Design the tray that holds two opposed 250 V contacts round a cam; 24,000 a year. Trays stack every 10 mm. Zero is the shaft's axis and the tray's closed face; all contact parts centre 5.9 from that face. Both sides are alike.

- Cam: sweeps radius 9; its 10.4 hub passes through.
- Follower: 3 thick, 7.9 high, from x 6.6 to 19.6; moves out 2.4 and must stop by 3.
- Bridge: 17.8 long, 1.2 thick, at x 13.6.
- Two springs, 4 outside, at y ±6.2, from x 14.8 to 22.3.
- Two fixed contacts, bent from 1.2 x 8 strip: one leg's back at x 10.8, from y 3.3; the other's at y 16, out to x 22.8, with an M3.5 screw at x 18.5. The screw's threaded collar, 4.7 across, stands 1.2 behind that leg, and the screw ends at y 12.4. Rivet tails, 2.8 wide, stand behind the first leg at y 6.2.
- Two 2.9 mm tie screws at y ±16; neighbours locate on 5.4 spigots, 1.2 high.

Leads rise outside x ±27. Parts should load from one side.

Live contacts and terminals sit in this tray, so it is moulded in flame-retardant glass-filled nylon, which insulates and stays stiff. It is a 1.8 mm floor with walls standing on it, open on one face. Every contact part drops in from there, and the next piece in the stack closes it.

Slots give the fixed contacts 0.1 mm a side, and guides give the followers 0.15 mm. Both have 0.5 mm lead-ins. The end wall's inner face, at x 22.3, seats the springs and stops a follower after 2.7 mm, so the cam's 2.4 mm never jams it. Ramps on that wall squeeze the springs as they go in. Low ribs on the floor keep their outer ends in line, and ribs on the back do the same for the tray before.

Barriers separate the contact chamber from the terminals. The outline is 48 x 46 mm, waisted to 39 mm between the terminals. Hollow spigots round the tie screws align the stack and sheathe the steel screws from live parts.

The part in CadQuery (millimetres):

```python
"""Contact deck."""

import math
import cadquery as cq

DRAFT = 0.6  # degrees, on the deep moulded walls
RIB = 1.5
PLAY, SLIDING_PLAY, LEAD_IN = 0.1, 0.15, 0.3  # a side in slots and sockets; a side in guides; chamfer on the back ribs, the sockets and the cam's hole
CLEAR_D = 3.3
BOSS_SINK = 1.2  # a boss or spigot enters the next piece so far and clocks it
PEG_D = 5.4  # hollow spigots round the tie screws
LIP = 1
RAMP_L, RAMP_H, SLOT_LEAD = 1, 1.4, 0.5  # lead-ins at the springs' pockets; at slots and guides
DECK_L, DECK_W, DECK_WAIST, DECK_R = 48, 46, 39, 2
DECK_PITCH, DECK_FLOOR, DECK_END = 10, 1.8, 1.7
TIE_PITCH, TIE_POST_D = 32, 6.6
CAM_BASE_R = 6
CAM_BEARING_D = 10.7
CAM_ROOM_R = 9.4
CAM_GAP = 0.6  # follower to cam when closed, for tolerances and wear of the tips
FOLLOWER_T = 3
FOLLOWER_L = 13
STRIP_T = 1.2
STRIP_BEND_R = 1.5
LEG_X, LEG_START = 10.8, 3.3  # back of the fixed contact's short leg; where it begins
TERMINAL_Y = 16
TERMINAL_X = 18.5
TERMINAL_D = 3.5
TIP_Y = 6.2
TIP_H = 0.8
TAIL_D = 2.8
BRIDGE_L = 17.8
CONTACT_SPRING_D = 4
SADDLE_X, SADDLE_L, SADDLE_H = 20.5, 3, 1.9  # ribs over and under the outer end of each contact spring keep it in line
ROOM_H = DECK_PITCH - DECK_FLOOR
SOCKET_D = PEG_D + 2 * PLAY
NOSE_X = CAM_BASE_R + CAM_GAP
BRIDGE_X = LEG_X + STRIP_T + 2 * TIP_H
CONTACT_SEAT_X, CONTACT_END_X = BRIDGE_X + STRIP_T, DECK_L / 2 - DECK_END
CONTACT_TRAVEL = CONTACT_END_X - NOSE_X - FOLLOWER_L
BEND_END_X = LEG_X + STRIP_T + STRIP_BEND_R
LEAN = math.tan(math.radians(DRAFT))
WALL_LEAN = ROOM_H * LEAN  # what a wall loses a side from floor to top


def up(z):
    return cq.Workplane("XY", origin=(0, 0, z))


def mirrored(x, y):
    """The point and its mirror images about both axes, each once."""
    return sorted({(x, y), (-x, y), (x, -y), (-x, -y)})


def cone(r_low, r_high, z, height, y=0):
    return cq.Solid.makeCone(r_low, r_high, height, cq.Vector(0, y, z), cq.Vector(0, 0, 1))


def drafted_pocket(x0, x1, y0, y1):
    """The room between drafted walls: it widens from the floor up."""
    return (
        cq.Workplane("XY", origin=((x0 + x1) / 2, (y0 + y1) / 2, DECK_FLOOR))
        .rect(x1 - x0, y1 - y0)
        .workplane(offset=ROOM_H)
        .rect(x1 - x0 + 2 * WALL_LEAN, y1 - y0 + 2 * WALL_LEAN)
        .loft(ruled=True)
    )


def ramp(x, top, width):
    """The wedge to take off a wall that faces the axis at x: it squeezes a spring on its way in."""
    return (
        cq.Workplane("XZ")
        .polyline([(x, top - RAMP_H), (x + RAMP_L, top), (x, top)])
        .close()
        .extrude(width / 2, both=True)
    )


guide, end = FOLLOWER_T / 2 + SLIDING_PLAY, DECK_L / 2
behind, before = LEG_X - PLAY, LEG_X + STRIP_T + PLAY
under, over, hook = TERMINAL_Y - PLAY, TERMINAL_Y + STRIP_T + PLAY, BEND_END_X - 4 * PLAY
side, lifted = BRIDGE_L / 2 + 3 * PLAY, CONTACT_SEAT_X + CONTACT_TRAVEL + 2 * PLAY
tail, spring, collar = TAIL_D / 2 + 3 * PLAY, CONTACT_SPRING_D / 2 + 3 * PLAY, (TERMINAL_D + STRIP_T) / 2 + 3 * PLAY
bay = hook - RIB
tie_points = mirrored(0, TIE_PITCH / 2)
saddle_points = mirrored(SADDLE_X, TIP_Y)
# The straight walls, to be mirrored about both axes: x from, x to, y from, y to
strips = [
    (CAM_BASE_R, BRIDGE_X - TIP_H, guide, LEG_START - PLAY),  # front guide of the follower
    (lifted, end, guide, TIP_Y - spring),  # rear guide, and inner side of the spring's pocket
    (lifted, end, TIP_Y + spring, side + RIB),  # outer side of the spring's pocket
    (before, end, side, side + RIB),  # between the contact chamber and the terminal
    (CONTACT_END_X, end, -under, under),  # end wall
    (CAM_BASE_R, behind, guide, TIP_Y - tail),  # behind the contact leg, on each side of the rivet's tail
    (CAM_BASE_R / 2, behind, TIP_Y + tail, TIP_Y + tail + RIB),
    (behind - RIB, behind, TIP_Y + tail, DECK_WAIST / 2),
    (TERMINAL_X + collar, end, under - RIB, under),  # under the terminal, outside its collar
    (behind - RIB, hook, over, DECK_WAIST / 2),  # over the bend
    (hook - RIB, hook, over, DECK_W / 2),  # barrier beside the terminal screw
    (-behind, behind, DECK_WAIST / 2 - RIB, DECK_WAIST / 2),  # waist
    (-RIB / 2, RIB / 2, CAM_BASE_R, TIE_PITCH / 2),  # tie post to cam chamber
]
slots = [(CAM_BASE_R, CONTACT_END_X - LIP, -guide, guide), (behind, before, LEG_START, under - STRIP_BEND_R), (BEND_END_X + 2 * SLOT_LEAD, end, under, over)]

# Floor, with its waist
deck = (
    cq.Workplane("XY")
    .rect(DECK_L, DECK_W)
    .extrude(DECK_FLOOR)
    .edges("|Z")
    .fillet(DECK_R)
)
waist = (
    cq.Workplane("XY")
    .pushPoints([(0, -DECK_W), (0, DECK_W)])
    .rect(2 * bay, 2 * DECK_W - DECK_WAIST)
    .extrude(DECK_FLOOR)
)
deck = deck.cut(waist)

# Wall inside the fixed contact's bend and on under the terminal, up to its collar
bend_r = STRIP_BEND_R - PLAY
bend = (
    up(DECK_FLOOR)
    .moveTo(before, side)
    .lineTo(TERMINAL_X - collar, side)
    .lineTo(TERMINAL_X - collar, under)
    .lineTo(before + bend_r, under)
    .tangentArcPoint((-bend_r, -bend_r), relative=True)
    .close()
    .extrude(ROOM_H, taper=DRAFT)
    .cut(drafted_pocket(before + RIB, TERMINAL_X, side + RIB / 2, under - RIB))
)
bends = bend.mirror("YZ", union=True).mirror("XZ", union=True)

# Walls round the cam, the followers and the contacts
chamber_r = LEG_X - 2 * PLAY
walls = cq.Workplane(obj=cone(chamber_r, chamber_r - WALL_LEAN, DECK_FLOOR, ROOM_H))
walls = walls.cut(drafted_pocket(-end, end, -guide, guide))
for x0, x1, y0, y1 in strips:
    walls = walls.union(
        up(DECK_FLOOR)
        .pushPoints(mirrored((x0 + x1) / 2, (y0 + y1) / 2))
        .rect(x1 - x0, y1 - y0)
        .extrude(ROOM_H, taper=DRAFT)
    )
walls = walls.union(bends)
for x, y in tie_points:
    walls = walls.union(cq.Workplane(obj=cone(TIE_POST_D / 2, TIE_POST_D / 2 - WALL_LEAN, DECK_FLOOR, ROOM_H, y)))
walls = walls.cut(cq.Workplane(obj=cone(CAM_ROOM_R, CAM_ROOM_R + WALL_LEAN, DECK_FLOOR, ROOM_H)))
deck = deck.union(walls)

# Lead-ins for the followers, the fixed contacts and the springs
for x0, x1, y0, y1 in slots:
    deck = deck.cut(
        up(DECK_PITCH)
        .pushPoints(mirrored((x0 + x1) / 2, (y0 + y1) / 2))
        .box(x1 - x0 + 2 * SLOT_LEAD, y1 - y0 + 2 * SLOT_LEAD, 2 * SLOT_LEAD)
        .edges("<Z")
        .chamfer(SLOT_LEAD)
    )
wedge = ramp(CONTACT_END_X, DECK_PITCH, CONTACT_SPRING_D)
for y in (-TIP_Y, TIP_Y):
    lead = wedge.translate((0, y, 0))
    deck = deck.cut(lead).cut(lead.mirror("YZ"))

# Saddles for its own springs, and on the back for those of the deck before
deck = deck.union(up(DECK_FLOOR).pushPoints(saddle_points).rect(SADDLE_L + 2 * LIP, RIB).extrude(SADDLE_H))
deck = deck.union(up(-SADDLE_H).pushPoints(saddle_points).rect(SADDLE_L, RIB).extrude(SADDLE_H))
deck = deck.edges("<Z").chamfer(LEAD_IN)
deck = deck.cut(cq.Workplane("XY").circle(CAM_BEARING_D / 2).extrude(DECK_FLOOR))

# Spigots on top and sockets beneath stack the decks and sheathe the tie screws
deck = deck.union(up(DECK_PITCH).pushPoints(tie_points).circle(PEG_D / 2).extrude(BOSS_SINK))
bore_h = DECK_PITCH + BOSS_SINK
for x, y in tie_points:
    deck = deck.cut(cq.Workplane(obj=cone(CLEAR_D / 2 - bore_h * LEAN, CLEAR_D / 2, 0, bore_h, y)))
deck = deck.cut(cq.Workplane("XY").pushPoints(tie_points).circle(SOCKET_D / 2).extrude(BOSS_SINK + PLAY))
# The round rims on the back, without the deck's own corners
deck = (
    deck.edges("%CIRCLE")
    .filter(lambda e: abs(e.Center().z) < 0.01 and e.radius() > DECK_R + LEAD_IN)
    .chamfer(LEAD_IN)
)

result = deck
```
